A spray lance is held under a drone by two clamps, 194 mm apart. Their lower blocks are designed: 40 mm wide, 22 mm along the lance, 22.2 mm high, with M4 threads 15.5 mm to each side of the lance's axis. What's missing is the upper half.

The lance is a carbon tube, 22 mm outside and 19 mm inside. It must not slide or turn, and it must lift out when the cap is off. When the nozzle's guard, 1.24 m ahead of the front clamp, is pushed up with 20 N, the tube presses on the front cap with 148 N. Paint gets everywhere here. Quantity: 120 a year.

The load is small: 148 N on two M4 bolts is under 10 MPa. Grip on a thin carbon tube matters more, so I use the full 22 mm of length and bore the cap 22.05 mm. Its face stays 0.3 mm off the axis, and the bolts therefore squeeze the tube, not the lower block.

I mill it from 6061 bar, 40 mm wide and 22.5 mm to the top. It could be lower, but at this size one bar section and one vice setting serve both halves, which is worth more than a few grams at 120 a year.

Two 4.5 mm holes take M4 x 30 bolts, with 2.2 mm of metal between hole and bore. Their heads stand on the flat top, where there is no counterbore to fill with paint.

The model, in build123d:

```python
"""Saddle cap."""

import math
from build123d import *

GRIP = 0.05  # a clamp's bore over its tube
SPLIT = 0.3  # half the gap between two clamp halves
PRESS = 0.03
COUNTERBORE = {3: 6, 4: 7.5}
CLEAR = {2: 2.4, 3: 3.4, 4: 4.5, 5: 5.5, 6: 6.6}
LANCE_D = 22
SADDLE = dict(bore=LANCE_D, high=22.5, half=20, thick=22, bolt=15.5, screw=4)
PLAN = Plane.XY
END = Plane.YZ
CUT = Mode.SUBTRACT


def slab(sketch, plane, start, end, mode=Mode.ADD):
    """Extrudes a flat sketch along the plane's normal."""
    extrude(plane.offset(start) * sketch, amount=end - start, dir=plane.z_dir, mode=mode)


def discs(points, d):
    with BuildSketch() as shape, Locations(*points):
        Circle(d / 2)
    return shape.sketch


def figure(points):
    """A polygon; a third number rounds that corner."""
    with BuildSketch() as shape:
        Polygon(*[p[:2] for p in points], align=None)
        for p in points:
            if len(p) > 2:
                fillet(shape.vertices().sort_by_distance((*p[:2], 0))[0], p[2])
    return shape.sketch


def both(half):
    return (-half, half)


def turn(profile, plane=PLAN, mode=Mode.ADD):
    """Revolves a list of (diameter, height) about the plane's normal."""
    section = Plane(plane.origin, plane.x_dir, -plane.y_dir) * figure([(p[0] / 2, *p[1:]) for p in profile])
    revolve(section, Axis(plane.origin, plane.z_dir), mode=mode)


def drill(plane, points, d, start, end, lead=0):
    """Holes along the plane's normal; lead chamfers their mouth at start."""
    slab(discs(points, d), plane, start, end, CUT)
    for point in points if lead else ():
        turn([(0, start), (d + 2 * lead, start), (d, start + math.copysign(lead, end - start)), (0, start + math.copysign(lead, end - start))], plane.shift_origin(plane.from_local_coords(point)), CUT)


def clamp_outline(bore, high, half, **_):
    with BuildSketch() as outline:
        add(figure([(-half, SPLIT), (half, SPLIT), (half, high, 1.5), (-half, high, 1.5)]))
        Circle((bore + GRIP) / 2, mode=CUT)
    return outline.sketch


def make_clamp_half(bore, high, half, thick, bolt, screw, tapped, floor=None, plate=None, dowel=None):
    """The tube lies along x; this half stands above it. A seat is tapped, a cap drilled clear."""
    with BuildPart() as clamp:
        slab(clamp_outline(bore, high, half), END, *both(thick / 2))
        drill(PLAN, [(0, -bolt), (0, bolt)], screw if tapped else CLEAR[screw], 0, high)
        if floor:
            drill(PLAN, [(0, -bolt), (0, bolt)], COUNTERBORE[screw], floor, high)
        if plate:
            drill(PLAN, [(0, -plate), (0, plate)], screw, 0, high)
        if dowel:
            drill(PLAN, [(0, 0)], dowel - PRESS, 0, high)
    return clamp.part


result = make_clamp_half(**SADDLE, tapped=False)
```
